On each side of a toy buggy, a central gear slides loosely onto the rotor shaft. Design the piece that keeps it there. Z is that shaft's axis, measured from the buggy's mid-plane.

- Central gear: teeth of 11 mm tip radius up to z = 27.4, then a plain cup of 8.3 mm radius up to z = 29.8. It must float freely.
- Three wheels of 27 mm radius stand at 36.2 mm from the axis, at 90°, 210° and 330°. Their teeth reach z = 27.4, and the wheels rock a little on their pins.
- Fixing points: three plastic posts, 5.4 mm across, tops at z = 24, at 24.9 mm radius and 30°, 150° and 270°. They take 2.6 × 8 tapping screws with heads 4.9 mm across. The ribs that run from the middle out to the posts reach z = 20.9.

The buggy may fall on this side, and the shaft's end should stay visible. Overall the buggy may be 75 mm wide. Plan for 100,000 a year.

The posts stand between the wheels, so the shape is a ring on three arms, moulded in ABS.

The ring surrounds the gear's cup with 0.45 mm of radial room. A ledge at z = 30.1 leaves the gear 0.3 mm to float, and a 14.2 mm opening shows the shaft's end. The ring's foot stops at z = 28.5, 1.1 mm above the wheels' teeth, so a rocking wheel does not rub. Its top, at z = 33, stays well within the width.

The arms are 5 mm wide and slope down from the ring to the bosses. Channels above and below leave two 1.2 mm walls and a web between them. This makes them stiff for a fall without a thick section that would sink.

Each 8.5 mm boss clears the wheel tips by 0.8 mm. It drops over its post, which locates the carrier before the screw goes in, and a counterbore sinks the screw's head.

The model, in build123d:

```python
"""Outer carrier. A ring that keeps the central (sun) gear on the rotor shaft, on three channel arms with screw bosses."""

import math
from build123d import *

DRAFT = 1.0
FINE_DRAFT = 0.6
WALL = 1.5
RIB = 1.2
POST_ANGLES = (30, 150, 270)
POST_R, POST_D, POST_TOP = 24.9, 5.4, 24
RING_BORE_R, RING_FACE_R, RING_R = 7.1, 8.6, 10.1
RING_LEDGE, RING_CONE, RING_TOP = 30.1, 31.7, 33
RING_FOOT = 28.5  # clear of the teeth of a wheel that rocks on its pin
ARM_W, ARM_HIGH, ARM_LOW, ARM_KNEES, CHANNEL_DEPTH = 5, 32.6, 27.6, (10.5, 18.3), 2
ARM_HEEL_R = 11.7
BOSS_D, BOSS_FOOT, BOSS_TOP, COUNTERBORE_D, SCREW_SEAT = 8.5, 21.3, 29.1, 5.9, 25.5
SCREW_HOLE_D = 2.9
SUN_CUP_R = 8.3
SUN_GAP = 0.45


def lean(height, draft=DRAFT):
    """How far a drafted wall leans over its height."""
    return abs(height) * math.tan(math.radians(draft))


def section(*points, plane=Plane.XZ):
    """A closed outline. Two numbers are a corner, and a third rounds it; four are an arc through the first pair to the second."""
    with BuildSketch(plane) as outline:
        with BuildLine():
            here = points[0]
            for point in (*points[1:], points[0]):
                there = point[2:] if len(point) == 4 else point[:2]
                if len(point) == 4:
                    ThreePointArc(here, point[:2], there)
                elif math.dist(here, there) > 1e-6:
                    Line(here, there)
                here = there
        make_face()
        for x, y, radius in (point for point in points if len(point) == 3):
            fillet(outline.vertices().sort_by_distance((x, y, 0))[0], radius)
    return outline.sketch


def upright(angle):
    """The plane through the Z axis at that angle."""
    return Plane.XZ.rotated((0, 0, angle))


def peg(diameter, root, tip, draft=DRAFT):
    """A drafted post, or the pin that cores a hole: widest at its root."""
    return Solid.make_cone(diameter / 2, diameter / 2 - lean(tip - root, draft), abs(tip - root),
                           Plane((0, 0, root), x_dir=(1, 0, 0), z_dir=(0, 0, tip - root)))


def blade(root_width, root, tip_width, tip, plane, middle=0):
    """Section of a tapered strip, seen from its end."""
    return section((middle - root_width / 2, root), (middle + root_width / 2, root),
                   (middle + tip_width / 2, tip), (middle - tip_width / 2, tip), plane=plane)


def arm_top(drop):
    """The upper edge of the outer carrier's arms, from the ring to the boss, lowered by drop."""
    return (RING_FACE_R + 0.5, ARM_HIGH - drop), (ARM_KNEES[0], ARM_HIGH - drop), (ARM_KNEES[1], ARM_LOW - drop), (POST_R, ARM_LOW - drop)


depth, channel_w, web_drop = ARM_HIGH - BOSS_FOOT, ARM_W - 2 * RIB, CHANNEL_DEPTH + WALL + 0.2
seat_r = SUN_CUP_R + SUN_GAP
with BuildPart() as carrier:
    with BuildPart():
        revolve(section(*arm_top(0), (POST_R, BOSS_FOOT), (ARM_KNEES[1], BOSS_FOOT), (ARM_HEEL_R, RING_FOOT), (RING_FACE_R + 0.5, RING_FOOT)), Axis.Z)
        with BuildPart(mode=Mode.INTERSECT):
            for angle in POST_ANGLES:
                extrude(blade(ARM_W + lean(depth, FINE_DRAFT), BOSS_FOOT, ARM_W - lean(depth, FINE_DRAFT), ARM_HIGH, upright(angle + 90)), POST_R)
        # a channel along the top of each arm, and one below it
        for floor, mouth, drop in ((ARM_LOW - CHANNEL_DEPTH, RING_TOP, CHANNEL_DEPTH), (ARM_HIGH - web_drop, BOSS_FOOT - 1, web_drop)):
            with BuildPart(mode=Mode.SUBTRACT):
                revolve(section(*arm_top(drop), (POST_R, mouth), (RING_FACE_R + 0.5, mouth)), Axis.Z)
                with BuildPart(mode=Mode.INTERSECT):
                    for angle in POST_ANGLES:
                        extrude(blade(channel_w, mouth, channel_w - 2 * lean(mouth - floor, FINE_DRAFT), floor, upright(angle + 90)), POST_R)
    revolve(section((RING_BORE_R + 0.04, RING_TOP), (RING_FACE_R, RING_TOP), (RING_R - lean(RING_CONE - RING_FOOT), RING_CONE), (RING_R, RING_FOOT),
                    (seat_r + 0.2, RING_FOOT), (seat_r, RING_FOOT + 0.3), (seat_r, RING_LEDGE), (RING_BORE_R, RING_LEDGE)), Axis.Z)
    with PolarLocations(POST_R, 3, POST_ANGLES[0]):
        add(peg(BOSS_D + 0.1, BOSS_FOOT, BOSS_TOP, FINE_DRAFT))
        add(peg(COUNTERBORE_D, BOSS_TOP, SCREW_SEAT), mode=Mode.SUBTRACT)
        add(peg(POST_D + 0.2, BOSS_FOOT, POST_TOP), mode=Mode.SUBTRACT)
        add(peg(POST_D + 0.8, BOSS_FOOT, BOSS_FOOT + 0.4, 45), mode=Mode.SUBTRACT)
        Cylinder(SCREW_HOLE_D / 2, 2 * BOSS_TOP, mode=Mode.SUBTRACT)

result = carrier.part
```
